A tilting cradle of welded tubes hangs on two bolted hinge lugs. Each lug needs a true, threaded seat under the cradle. Ten a year.

Datum: the lug's centre, x to the rear, y outward, heights from the hinge axis.

- Tube undersides are at 170 mm. The lug's flange seats at 155 mm.
- Tubes overhead: a front cross tube from x = −130 to −70, a joist from y = −35 to 25, and a side tube from y = 55 to 115.
- Lug flange: 230 × 140 × 12 mm, with six M12 × 25 screws at x = −72, 0, 72 and y = ±48.
- Load: 5.6 kN upward, with 340 N·m about the fore-and-aft axis.
- The seat is machined after the cradle is welded.

Welded tubes do not give two hinge seats in one plane, so a pad goes between them and the lug and is faced afterwards. It is S235 plate, laser cut, 15 mm thick when finished.

At 240 × 170 mm it is slightly longer than the flange and clearly wider. The extra width takes it 30 mm under the side tube, and its front end lies 50 mm under the cross tube. It is therefore welded to three tubes, and the 340 N·m does not hang on the joist alone.

The six M12 threads go right through. A 25 mm screw passes 12 mm of flange and finds 13 mm of thread, without touching the tubes. There are also three plain 13.5 mm holes on the centre line, which the lug covers.

CAD program (CadQuery, mm):

```python
"""Lug pad. z = 0 is the lug's seat, 155 mm above the hinge axis; the tubes lie on z = 15."""

import cadquery as cq


def row_of(count, pitch, start=None):
    """Evenly spaced values, centred on zero unless the first is given."""
    return [(-(count - 1) * pitch / 2 if start is None else start) + k * pitch for k in range(count)]


def grid(xs, ys):
    return [(x, y) for x in xs for y in ys]


CLEAR = {3: 3.4, 4: 4.5, 5: 5.5, 6: 6.6, 8: 9, 10: 11, 12: 13.5, 16: 17.5}  # ISO 273 medium
LUG_PAD = (240, 170, 15)
LUG_BOLTS = grid(row_of(3, 72), row_of(2, 96))
LUG_PAD_CLAMPS = grid(row_of(3, 72), [0])  # covered by the lug; they hold the loose pad on the mill, before the joist closes them


def plate(size, *holes, radius=3):
    """A rectangular plate with groups of through holes (points, diameter)."""
    part = cq.Workplane("XY").box(*size, centered=(True, True, False)).edges("|Z").fillet(radius)
    for points, d in holes:
        part = part.faces(">Z").workplane(origin=(0, 0, 0)).pushPoints(points).hole(d)
    return part


result = plate(LUG_PAD, (LUG_BOLTS, 12), (LUG_PAD_CLAMPS, CLEAR[12]))
```
